Blue signal lights at a robot's four rounded corners show people what it is about to do. This is the translucent cover, bonded behind the dark front panel. It also holds the lamp board.

- Datum: the middle of the light on the panel's outer face, outward positive. The panel is 3 mm thick.
- Behind the panel the surface has a radius of 103 mm. From 21 mm past the middle towards the robot's centre line it runs on almost flat, at a radius of 1,493 mm.
- The panel's window reaches from -45 to +52 mm across, positive towards the centre line. Its lower edge is 84 mm below the middle; an outer skirt hides everything more than 91 mm above it.
- The lamp board's face lies at -20 mm. Its two holes, for 2.9 mm tapping screws, are 66 mm above and below the middle.
- Left and right corners mirror each other.
- The cover must survive knocks from passing carts, and spread the light of single LEDs.
- 800 a year.

Left and right need not be two parts. I make the lens the same above and below its middle, so turning it upside down fits it to the other corner. All 800 a year then come from one mould, which makes injection moulding worthwhile.

The material is blue, diffusing polycarbonate, for knocks and for even light. The pane is 2.5 mm thick and follows the panel's inner face. It laps 7 mm behind the panel at each side and 12 mm below, for the adhesive.

On its front stand an upright bar 28 mm wide and five ribs, each 14 mm high and 33 apart. They rise 2 mm into the 3 mm panel, so a flat cart side taller than the window misses them. A level rail doesn't: the corner is round, and the ribs stand about 8.5 mm ahead of a straight line across the window's side edges. There the bar and ribs take the knock, and only the adhesive keeps the pane from being pushed in. I'll have a bonded sample struck there before the lens is released.

Two posts reach back to -20 mm for the lamp board, with pilot holes for the tapping screws. They widen by 1° towards the pane, so that they leave the mould.

The part in build123d (millimetres):

```python
"""Lens. A curved pane behind the fascia with a bright bar and five ribs; z is outward."""

import functools
import math
from build123d import *

HALF_W, HALF_L = 400, 588
BOW_R, CORNER_R = 1500, 110  # the bowed ends and their corners
SEAM = 5  # half the gap between the front and rear shells
SKIRT_T = 4
SKIRT_TOP = 300
FASCIA_T = 3
FASCIA_LAP = 12
LIGHT_Z, LIGHT_H, LIGHT_ANGLE = 174, 168, 66  # corner light: middle, height, the way it faces
LIGHT_SPAN, BAR_END = (-45, 52), -14  # across the light: its window, and the end of its bright bar
LENS_T, LENS_LAP, RIB_H, RIB_W, RIB_PITCH, RIBS = 2.5, 7, 2, 14, 33, 5
LAMP_DEPTH = 20
LAMP_SCREWS = [(0, -66), (0, 66)]
CORNER_X = HALF_W - CORNER_R
BOW_Y = BOW_R - HALF_L  # centre of the front bow
BOW_ANGLE = math.degrees(math.asin(CORNER_X / (BOW_R - CORNER_R)))
CORNER_Y = math.sqrt((BOW_R - CORNER_R) ** 2 - CORNER_X**2) - BOW_Y
LOW = (Align.CENTER, Align.CENTER, Align.MIN)


def polar(r, angle):
    return r * math.cos(math.radians(angle)), r * math.sin(math.radians(angle))


@functools.cache
def plan(inset, end=0):
    """The front half of the body from above, inset from the skirt's outer face, as far back as y = -end."""
    x, r = HALF_W - inset, CORNER_R - inset
    dx, dy = polar(r, BOW_ANGLE - 90)
    with BuildSketch() as half:
        with BuildLine():
            Polyline((-x, -CORNER_Y), (-x, -end), (x, -end), (x, -CORNER_Y))
            RadiusArc((x, -CORNER_Y), (CORNER_X + dx, dy - CORNER_Y), r)
            RadiusArc((CORNER_X + dx, dy - CORNER_Y), (-CORNER_X - dx, dy - CORNER_Y), BOW_R - inset)
            RadiusArc((-CORNER_X - dx, dy - CORNER_Y), (-x, -CORNER_Y), r)
        make_face()
    return half.sketch


def band(outer, inner, end=SEAM):
    return plan(outer, end) - plan(inner)


def on_corner(side, inset=SKIRT_T):
    """A plane that touches the panel's outer face in the middle of a corner light and faces outward; its x runs towards the middle of the front."""
    dx, dy = polar(1, -LIGHT_ANGLE)
    r = CORNER_R - inset
    return Plane((side * (CORNER_X + r * dx), r * dy - CORNER_Y, LIGHT_Z), x_dir=(side * dy, -dx, 0), z_dir=(side * dx, dy, 0))


def wall(outer, inner):
    """A slice of the front half between two insets, from the floor to the deck."""
    return extrude(band(outer, inner), SKIRT_TOP, dir=(0, 0, 1), mode=Mode.PRIVATE)


def lens_layer(outer, inner):
    return on_corner(1).to_local_coords(wall(outer, inner))


back = SKIRT_T + FASCIA_T
(left, right), h = LIGHT_SPAN, LIGHT_H - 4
with BuildPart() as lens:
    with BuildPart():
        add(lens_layer(back, back + LENS_T))
        with Locations(((left + right) / 2, 0)):
            Box(right - left + 2 * LENS_LAP, LIGHT_H + 2 * FASCIA_LAP, 60, mode=Mode.INTERSECT)
    with BuildPart():
        with BuildSketch():
            with Locations(((left + 3 + BAR_END) / 2, 0)):
                RectangleRounded(BAR_END - left - 3, h, 5)
            with Locations(((BAR_END + right) / 2, 0)):
                with GridLocations(0, RIB_PITCH, 1, RIBS):
                    SlotOverall(right - BAR_END - 6, RIB_W)
        extrude(amount=-30)
        add(lens_layer(back - RIB_H, back), mode=Mode.INTERSECT)
    with BuildPart():  # posts for the lamp board
        with BuildSketch(Plane.XY.offset(-LAMP_DEPTH)):
            with Locations(*LAMP_SCREWS):
                Circle(3)
        extrude(amount=LAMP_DEPTH - FASCIA_T - LENS_T / 2, taper=-1)
    with Locations(*[(x, y, -LAMP_DEPTH) for x, y in LAMP_SCREWS]):
        Cone(1.2, 1.05, LAMP_DEPTH - FASCIA_T - 1, align=LOW, mode=Mode.SUBTRACT)

result = lens.part
```
